Needed: a seal that is also a spring, one per coffee brewer, 2,000 a year.

It sits in a steel cup with a 54.4 mm bore and a 2 mm corner radius at its floor. Below it lies a spray disk, 53.6 mm across, whose upper face is 8 mm from the cup's floor. The disk's water holes lie within 21 mm of the axis and must stay open.

Two ears on the disk rest in notches 0.7 mm deep, and the seal has to keep them there with about 10 N in all. Staff free the disk by pushing it up out of the notches with their fingers. Each ear bends for good at about 18 N, so the force must stay low during that lift too.

Water at 93 °C passes through the middle under only 0.011 bar. The seal is taken out and washed daily.

The hard part is a low force over a large squeeze. A plain silicone ring with a 2 mm wall, pressed from 9.5 to 8 mm, would push with roughly 130 N (16% of 2.5 MPa over 329 mm²). That would bend the disk's ears.

So the top of the ring turns inward as a conical lip. The lip bends against the cup's floor instead of being crushed, which gives about 10 N, an estimate to be tested. It narrows from radius 27.2 to 23.5 over 4 mm, so its edge lands on the flat floor, clear of the corner radius. Its inner edge, at 21.5 mm, leaves the disk's holes open.

The lower part is a straight ring that fits the bore and seals on the disk's rim. The material is silicone of 50 Shore A, for food and hot water, compression moulded.

The model, in CadQuery:

```python
"""Spray gasket, drawn upside down. 50 Shore A. Its lip, on z = 0 here but on top in the brewer, bends against the cup's floor and keeps the disk's ears in their notches with about 10 N."""

import cadquery as cq

CUP_R = 27.2
SPRAY_GASKET_R = CUP_R
SPRAY_GASKET_WALL = 2
SPRAY_GASKET_H = 9.5
SPRAY_LIP_R = 23.5
SPRAY_LIP_H = 4

outside = [(SPRAY_LIP_R, 0), (SPRAY_GASKET_R, SPRAY_LIP_H), (SPRAY_GASKET_R, SPRAY_GASKET_H)]
inside = [(r - SPRAY_GASKET_WALL, z) for r, z in outside[::-1]]

result = (
    cq.Workplane("XZ")
    .polyline([*outside, *inside])
    .close()
    .revolve(360, (0, 0, 0), (0, 1, 0))
)
```
